Top plate of a drone's body, 48 mm above the floor plate. It ties four arms together and carries the battery. 40 a year.

Datum: body centre, x forward, in mm.
- Fits inside a cover with 1.6 mm walls. The cover's outer corners: (142, ±24), (112, ±38), (±28, ±122), (-106, ±44), (-120, ±44), radius 8.
- Arm roots, M4 from above: (±55.5, ±82.4), (±82.4, ±55.5), (±34.3, ±61.2), (±61.2, ±34.3).
- Leg braces, M4: (±17, ±104).
- Spacers, M3: (±29, ±106), (108, ±24), (-92, ±40).
- Screws from above that need a thread here, with no spanner room below: M3 at (±28, ±51) and (±10.5, ±90), M4 at (121, 0).
- Cable ways, 9 mm: (0, ±90).
- An electronics tray, 110 x 46 mm, lifts out at the centre.
- Each arm brings 18.6 N m of bending, shared with the floor plate. The battery weighs 2.1 kg.

The arm bending reaches the two plates as a couple: 18.6 N m over 50.5 mm is about 370 N in the plane of this plate. Four M4 screws share it, so each bears with 92 N on 4 x 2.5 mm, or 9 MPa. Phenolic laminate 2.5 mm thick takes that at half the weight of aluminium, and it is drilled and routed from sheet with no tooling.

The edge lies 2.5 mm inside the cover's outline, which leaves 0.9 mm to the cover's wall. The centre window is 114 x 52 mm, so the tray passes with 2 mm at each end and 3 mm at each side. Four smaller windows leave 11 mm webs fore and aft. All five together save about 35 g. Their corners have a radius of 8 mm.

Where a thread is needed and no spanner reaches, broaching nuts are pressed in from below, in holes of 4.2 mm for M3 and 6.4 mm for M4.

The part in CadQuery (millimetres):

```python
"""Upper plate."""

import math

import cadquery as cq

CLEAR = {3: 3.4, 4: 4.5}
PRESS_NUT_HOLE = {3: 4.2, 4: 6.4}
PLATE_T = 2.5
NOSE_X, TAIL_X, WING_Y, BODY_R = 142, -120, 122, 8
BODY_HALF = [(NOSE_X, 24), (112, 38), (28, WING_Y), (-28, WING_Y), (-106, 44), (TAIL_X, 44)]
DECK_INSET, WINDOW_R = 2.5, 8
DECK_WINDOWS = [(0, 0, 114, 52), (81, 0, 26, 36), (-84, 0, 32, 36), (0, 62, 38, 28), (0, -62, 38, 28)]  # x, y, length, width


def both(x, y):
    """A place and its mirror image across the centre line."""
    return [(x, -y), (x, y)]


def four(x, y):
    """The corners of a centred rectangle."""
    return [(x, -y), (-x, -y), (-x, y), (x, y)]


WING_SPACERS = four(29, 106)
END_SPACERS = both(108, 24) + both(-92, 40)
ARM_ANGLES = (-45, -135, 135, 45)  # front right, rear right, rear left, front left
ROOT_AT = 82.5
ROOT_SCREWS = four(15, 19)
LEG_Y = 104
LEG_SCREWS = four(17, 10)
THUMB_X = 121
RAIL_SCREW_X = 28
RAIL_SCREW_Y = 51
MAST_Y = 90
MAST_BORE, MAST_SCREWS = 9, [(-10.5, 0), (10.5, 0)]


def root_point(angle, x, y):
    """A place in the frame of an arm root, in the coordinates of the plate."""
    a = math.radians(angle)
    x += ROOT_AT
    return (x * math.cos(a) - y * math.sin(a), x * math.sin(a) + y * math.cos(a))


ROOT_HOLES = [root_point(angle, x, y) for angle in ARM_ANGLES for x, y in ROOT_SCREWS]
BRACES = four(LEG_SCREWS[-1][0], LEG_Y)
MAST_HOLES = [(x, side * MAST_Y) for side in (-1, 1) for x, _ in MAST_SCREWS]
RAIL_HOLES = four(RAIL_SCREW_X, RAIL_SCREW_Y)
DECK_HOLES = {CLEAR[3]: WING_SPACERS + END_SPACERS, PRESS_NUT_HOLE[3]: RAIL_HOLES + MAST_HOLES, CLEAR[4]: ROOT_HOLES + BRACES,
              PRESS_NUT_HOLE[4]: [(THUMB_X, 0)], MAST_BORE: both(0, MAST_Y)}


def mirrored(half):
    """A whole outline from its left half."""
    return half + [(x, -y) for x, y in reversed(half)]


outline = cq.Wire.makePolygon([cq.Vector(x, y, 0) for x, y in mirrored(BODY_HALF)], close=True)
outline = outline.fillet2D(BODY_R, outline.Vertices())

plate = cq.Workplane("XY", obj=outline).toPending().offset2D(-DECK_INSET).extrude(PLATE_T)
for d, places in DECK_HOLES.items():
    plate = plate.pushPoints(places).circle(d / 2).cutBlind(PLATE_T)
for x, y, length, width in DECK_WINDOWS:
    window = cq.Workplane("XY").center(x, y).rect(length, width).extrude(PLATE_T).edges("|Z").fillet(WINDOW_R)
    plate = plate.cut(window)

result = plate
```
